- This link makes a walking robot's front and rear legs rock together, pushed by a crank between them.
- Datum: midway between its two leg joints, which are 86 mm apart on a level line. Each is an M3 screw that clamps this part, with 3 mm of grip.
- The part stays level, moves 8.5 mm each way fore and aft, and dips 0.9 mm at the ends of its travel.
- The crank's round post, 4.8 mm, pushes it fore and aft on the datum's vertical. The post also travels up and down, from 24.5 to 41.5 mm below the joint line.
- A fixed screw head, 5.6 mm across, stands in this part's plane, 1.5 mm below the datum at mid travel.
- Load: 15 N from the post if the feet jam with the crank at its top or bottom. The push grows as the crank comes level, to about 15/0.25 = 60 N, where only the post's friction in this part (taken as 0.25) limits it.
- Quantity: 40,000 a year.

The post must push sideways yet slide freely up and down, which calls for an upright slot. It is 5 mm wide, and its end centres lie 18.5 and 42 mm below the joint line, so the post never reaches either end.

All the work lies in one plane with 3 mm of grip, so the part is laser-cut from 3 mm plywood and painted. Ahead of the slot a strip 4.5 mm wide stands free over 17.5 mm. The post is near its middle when the crank is level, so it must take 60 N there: 60 × 17.5/4 = 263 N·mm, or about 26 MPa, if its ends could turn freely. They are one with the plate, which lowers this. Birch plywood takes about 40 MPa along its face grain, so the strip holds if the sheet is birch and its face grain runs along the slot.

The upper edge dips in a shallow V to 11.5 mm below the joints. A straight bar would strike the fixed screw head; the V passes it with over 2 mm to spare at full travel. Each end is rounded at 7 mm about its 3.2 mm hole. Behind the slot the plate is a full triangle, and ahead of it a slim arm.

CAD program (CadQuery, mm):

```python
"""Beam."""

import math
import cadquery as cq

PLY = 3
M3_HOLE = 3.2
PIVOT_Y = 43
BEAM_END_R = 7
BEAM_NOTCH = (-5, -11.5)
BEAM_ARMPIT = -24.5
BEAM_SLOT_W, BEAM_SLOT_TOP, BEAM_SLOT_BOTTOM = 5, -18.5, -42


def tangent_point(point, centre, radius, turn):
    """Where a line from the point touches the circle; turn 1 or -1 picks the side."""
    dx, dy = point[0] - centre[0], point[1] - centre[1]
    angle = math.atan2(dy, dx) + turn * math.acos(radius / math.hypot(dx, dy))
    return (centre[0] + radius * math.cos(angle), centre[1] + radius * math.sin(angle))


rear, front, heel, armpit = (-PIVOT_Y, 0), (PIVOT_Y, 0), (0, BEAM_SLOT_BOTTOM), (BEAM_END_R, BEAM_ARMPIT)
scale = BEAM_END_R / math.hypot(PIVOT_Y, BEAM_SLOT_BOTTOM)
outward = (BEAM_SLOT_BOTTOM * scale, -PIVOT_Y * scale)
under_rear = (rear[0] + outward[0], rear[1] + outward[1])
under_heel = (heel[0] + outward[0], heel[1] + outward[1])
over_rear, over_front = tangent_point(BEAM_NOTCH, rear, BEAM_END_R, 1), tangent_point(BEAM_NOTCH, front, BEAM_END_R, -1)
under_front = tangent_point(armpit, front, BEAM_END_R, 1)

beam = (
    cq.Workplane("XY")
    .moveTo(*under_rear)
    .lineTo(*under_heel)
    .tangentArcPoint((BEAM_END_R, BEAM_SLOT_BOTTOM), relative=False)
    .lineTo(*armpit)
    .lineTo(*under_front)
    .tangentArcPoint(over_front, relative=False)
    .lineTo(*BEAM_NOTCH)
    .lineTo(*over_rear)
    .tangentArcPoint(under_rear, relative=False)
    .close()
    .extrude(PLY)
    .faces(">Z")
    .workplane(origin=(0, 0, PLY))
    .pushPoints([(0, (BEAM_SLOT_TOP + BEAM_SLOT_BOTTOM) / 2)])
    .slot2D(BEAM_SLOT_TOP - BEAM_SLOT_BOTTOM + BEAM_SLOT_W, BEAM_SLOT_W, 90)
    .cutThruAll()
    .pushPoints([rear, front])
    .hole(M3_HOLE)
)

result = beam
```
